A treatment chair rolls on four castors, each with an M12 x 25 threaded stem. Design the part that holds the stem in the base rail.

- The rail is steel box section, 40 wide, 60 high, with 2 mm walls. It has a 22 mm hole straight through its lower and upper walls.
- The stem is screwed in from below, and the castor's shoulder bears on this part.
- Each castor carries up to 1,650 N. The wheel's contact trails 33 mm from the stem's axis and can swivel to any side.
- The part stays in the rail for good, and rail and part are powder coated together.
- 2,400 are needed a year.

The wheel's offset matters more than the weight: 1,650 N x 33 mm = 54 Nm tries to tilt the stem. A nut in one 2 mm wall would bend that wall. This boss passes through both walls, whose middles are 58 mm apart, so each takes only about 940 N sideways.

It is turned from S235 bar, which welds well. The shank is 21.8 mm, a slip fit in the hole. A flange of 28 x 3 mm bears on the underside of the rail and takes the upward load. The shank is 64 mm long, so 4 mm stands above the rail for a weld.

The M12 thread is 30 mm deep from the flange's face, enough for the 25 mm stem. It is tapped after welding, so heat cannot distort it. The 10.2 mm core hole runs right through, so chips fall out.

The part in FreeCAD (millimetres):

```python
"""Castor boss."""

import FreeCAD as App
import Part
from FreeCAD import Vector

BASE_TUBE = (40, 60, 2)
THREAD_DEPTH = {6: 15, 8: 13, 10: 19, 12: 30}  # of blind threads
CASTOR_BOSS_D, CASTOR_BOSS_H, CASTOR_FLANGE, CASTOR_CORE = 22, BASE_TUBE[1] + 4, (28, 3), 10.2


def turned(points):
    """A profile of (radius, z), revolved."""
    outline = [Vector(x, 0, z) for x, z in points]
    face = Part.Face(Part.makePolygon(outline + outline[:1]))
    return face.revolve(Vector(0, 0, 0), Vector(0, 0, 1), 360)


r, (flange, rim) = CASTOR_BOSS_D / 2 - 0.1, CASTOR_FLANGE
core, end = CASTOR_CORE / 2, THREAD_DEPTH[12] - rim

result = turned([(6, -rim), (flange / 2, -rim), (flange / 2, 0), (r, 0), (r, CASTOR_BOSS_H - 1), (r - 1, CASTOR_BOSS_H), (core, CASTOR_BOSS_H), (core, end), (6, end)])
Part.show(result)
```
